Each side frame of a counter-top gas grill needs a top member between its front and rear posts, which are 25 mm square tubes with 1.5 mm wall, 250 mm apart over their outer faces. Measured from the front face, two 20 mm square cross rails are welded to its inner side at 112 and 212 mm, flush with its top. A hinged arm on those rails can pull one up and press the other down with 160 N each. The lid's side flange is held from outside by 3.5 mm tapping screws at 50 and 200 mm, 12.5 mm below the top. The place is warm, greasy and wiped daily. We need 3,000 a year, for left and right frames.

I continue the posts' section, 25 × 25 × 1.5 mm tube in stainless 304, so that the corners can be mitred at 45° and welded shut, with no open ends to collect grease. The long side is 250 mm.

Strength is no issue. The pair of 160 N forces, 100 mm apart, bends the tube by about 7 N m, and a section modulus near 1,000 mm³ makes that 7 MPa. The wall is set by the screws: 1.5 mm is just over one pitch of a 3.5 mm tapping screw, so the thread holds without nuts.

The 2.7 mm pilot holes, at 50 and 200 mm from the front, go through the outer wall only. Drilled on through the inner wall, the rear hole would end 0.65 mm from the rail at 212 mm, where the rail's weld must run, and the front one would stay open to grease. They lie 50 mm from either end, so one piece, turned end for end, still fits either frame. It is sawn and drilled, with no other work before welding.

CAD program (FreeCAD, mm):

```python
"""Head tube, as it lies in the left frame. z runs back from the frame's front face, the -y wall is the top, and the -x wall is the outer one."""

import FreeCAD as App
import Part
from FreeCAD import Vector

DEPTH = 250
TUBE = 25
TUBE_WALL = 1.5
TUBE_R = 2.5
PILOT = 2.7
LID_SCREW_YS = (50, 200)


def rounded_bar(size, length, r):
    bar = Part.makeBox(size, size, length, Vector(-size / 2, -size / 2, 0))
    upright = [e for e in bar.Edges if abs(e.tangentAt(e.FirstParameter).z) > 0.99]
    return bar.makeFillet(r, upright)


def square_tube(size, wall, length, r=TUBE_R, mitred=False):
    """Along z from 0; mitres leave the -y wall longest."""
    inner = size - 2 * wall
    bore = rounded_bar(inner, length, r - wall)
    tube = rounded_bar(size, length, r).cut(bore)
    if mitred:
        outline = Part.makePolygon([
            Vector(-size, -size, -size / 2),
            Vector(-size, size, 1.5 * size),
            Vector(-size, size, length - 1.5 * size),
            Vector(-size, -size, length + size / 2),
            Vector(-size, -size, -size / 2),
        ])
        envelope = Part.Face(outline).extrude(Vector(2 * size, 0, 0))
        tube = tube.common(envelope)
    return tube


def make_sill():
    return square_tube(TUBE, TUBE_WALL, DEPTH, mitred=True)


# through the outer wall only: the rails are welded to the inner one
screw_holes = [
    Part.makeCylinder(PILOT / 2, TUBE, Vector(0, 0, y), Vector(-1, 0, 0))
    for y in LID_SCREW_YS
]

result = make_sill().cut(screw_holes)
Part.show(result)
```
